Free-running rear wheels of a pool robot need a tyre, 60,000 a year. The robot steers by driving its front wheels at different speeds, so the rear tyres are dragged sideways over tiles and liner in every turn. They mustn't mark or cut a liner.

Rolling diameter: 184 mm. Distances are from the robot's middle, outward. The wheel's drum runs from 174 to 210 and is 172.8 mm across at 174 and 172 at 210. At its inner edge a barb rises to 174.6 mm. At 210 the drum steps down to a 167 mm rim, which goes on to 215. The tyre may take the room from 160 to 215.

On land a wheel carries about 38 N, or 150 N if the full machine is set down on it; under water, hardly anything. Chlorine, salt, sun, 5 to 45 °C. Owners should be able to replace it, so no adhesive.

It has to hold on a smooth drum without glue, and slide sideways without harm. TPU resists wear and pool water, and it can be injection moulded with the tread formed by slides.

The bore is 0.5 per cent smaller than the drum, so the tyre grips when stretched on. At the outer end a lip drops over the drum's step and stops it moving inward. At the inner end the tyre runs 5 mm past the drum, and a groove in its bore closes behind the barb and stops the tyre coming off outward. A plain bore wouldn't: the edge is 5 mm thick, and the pull of its own stretch would bend it in by only about 0.01 mm, against a barb 0.9 mm high, so grip alone would hold the tyre. The groove follows the barb, from nothing at 178.5 to 0.9 mm deep at 174.6, and runs on at that depth to a square shoulder at 173.5. The half millimetre behind the barb is play: going onto the drum shortens the tyre by about 0.1 mm between lip and shoulder, and a shoulder at 174 would catch on top of the barb. Passing the barb stretches that edge by only 1.5 per cent. In the mould a ridge on the core forms the groove, and the tyre is stripped off over it with a stretch of 1 per cent.

The body is about 6.2 mm thick at its crown and slightly crowned, with rounded shoulders for the sideways drag. I keep the tread shallow, since this wheel passes on no drive: 18 round dimples 2.2 mm deep, and between them crosswise grooves 1.6 mm wide and 1.2 deep that let water out. Each dimple is cut with a whole sphere of 7 mm radius (angle1=-90), so it has no upright wall square to the sideways drag.

The part in build123d (millimetres):

```python
"""Rear tyre."""

import math
from build123d import *

DRAFT = 0.8
CUT = Mode.SUBTRACT


def tan(angle):
    return math.tan(math.radians(angle))


REAR_R = 92
REAR_RIM = 83.5
DRUM_IN = 174
DRUM_OUT = 210
DRUM_STEP = 2.5
DRUM_BARB = 0.9
TYRE_IN = 172
REAR_TYRE_IN = 169
TYRE_OUT = 213.5
DIMPLES = 18
STRETCH = 0.005


def oblong(x0, x1, y0, y1, radius=0):
    return [(x0, y0, radius), (x1, y0, radius), (x1, y1, radius), (x0, y1, radius)]


def outline(points, z=0, plane=Plane.XY):
    """A sketch through corners (a, b), or (a, b, radius) where they are rounded."""
    corners = []
    for before, p, after in zip(points[-1:] + points[:-1], points, points[1:] + points[:1]):
        at, radius = Vector(*p[:2], z), p[2] if len(p) > 2 else 0
        a, b = ((Vector(*q[:2], z) - at).normalized() for q in (before, after))
        half = math.acos(max(a.dot(b), -1)) / 2
        reach = radius / math.tan(half)
        corners.append((at + a * reach, at + (a + b).normalized() * (radius / math.sin(half) - radius), at + b * reach) if radius else (at,))
    edges = []
    for corner, after in zip(corners, corners[1:] + corners[:1]):
        edges += [Edge.make_three_point_arc(*corner)] if len(corner) > 1 else []
        edges.append(Edge.make_line(corner[-1], after[0]))
    return Face(Wire(edges)).moved(plane.location)


def grown(points, by):
    """The same corners, set outward by so much."""
    ring = list(zip(points[-1:] + points[:-1], points, points[1:] + points[:1]))
    hand = math.copysign(1, sum(p[0] * q[1] - p[1] * q[0] for _, p, q in ring))
    moved = []
    for before, p, after in ring:
        a, b = (Vector(q[1] - o[1], o[0] - q[0]).normalized() * hand for o, q in ((before, p), (p, after)))
        at = Vector(*p[:2]) + (a + b) * (by / (1 + a.dot(b)))
        radius = p[2] if len(p) > 2 else 0
        moved.append((at.X, at.Y, radius and max(radius + by * math.copysign(1, a.cross(b).Z * hand), 0.3)))
    return moved


def prism(points, z0, z1, draft=DRAFT, grow=0, plane=Plane.XY):
    """An outline at z0, drawn to z1 with its sides leaning in by the draft."""
    start = outline(grown(points, grow), z0, plane)
    if not draft:
        return Solid.extrude(start, plane.z_dir * (z1 - z0))
    end = outline(grown(points, grow - abs(z1 - z0) * tan(draft)), z1, plane)
    return Solid.make_loft([start.outer_wire(), end.outer_wire()], ruled=True)


def turned(profile):
    """A half section (r, z), revolved about z."""
    return Solid.revolve(outline(profile, plane=Plane.XZ), 360, Axis.Z)


TYRE_MIDDLE = (TYRE_IN + TYRE_OUT) / 2
TREAD_PLANE = Plane((0, 0, TYRE_MIDDLE), x_dir=(0, 1, 0), z_dir=(1, 0, 0))


def carcass(rim, radius, inner):
    """A tyre without its tread. It is stretched over the drum, up to its lip, and a groove in its bore closes behind the drum's barb."""
    bore = (rim + DRUM_STEP) * (1 - STRETCH)
    # Follows the barb, and ends in a square shoulder with 0.5 of play behind it
    groove = [(bore + 0.35, DRUM_IN + 4.5), (bore + 0.39 + DRUM_BARB, DRUM_IN + 0.6), (bore + 0.4 + DRUM_BARB, DRUM_IN - 0.5), (bore + 0.4, DRUM_IN - 0.5)]
    return turned([(bore + 0.45, inner), (radius - 1, inner, 2.5), (radius + 0.1, TYRE_MIDDLE, 100), (radius - 1, TYRE_OUT, 3), (rim + 0.1, TYRE_OUT), (rim + 0.1, DRUM_OUT), (bore, DRUM_OUT), *groove])


with BuildPart() as tyre:
    add(carcass(REAR_RIM, REAR_R, REAR_TYRE_IN))
    with PolarLocations(0, DIMPLES):
        add(Solid.make_sphere(7, Plane((REAR_R + 4.8, 0, TYRE_MIDDLE)), angle1=-90), mode=CUT)  # a whole sphere
    for turn, sipes in ((-4, [(-7, 7)]), (0, [(-17, -4), (4, 16)]), (4, [(-7, 7)])):
        with PolarLocations(0, DIMPLES, 180 / DIMPLES + turn):
            add([prism(oblong(-0.8, 0.8, *sipe), REAR_R - 1.2, REAR_R + 2, 0, plane=TREAD_PLANE) for sipe in sipes], mode=CUT)

result = tyre.part
```
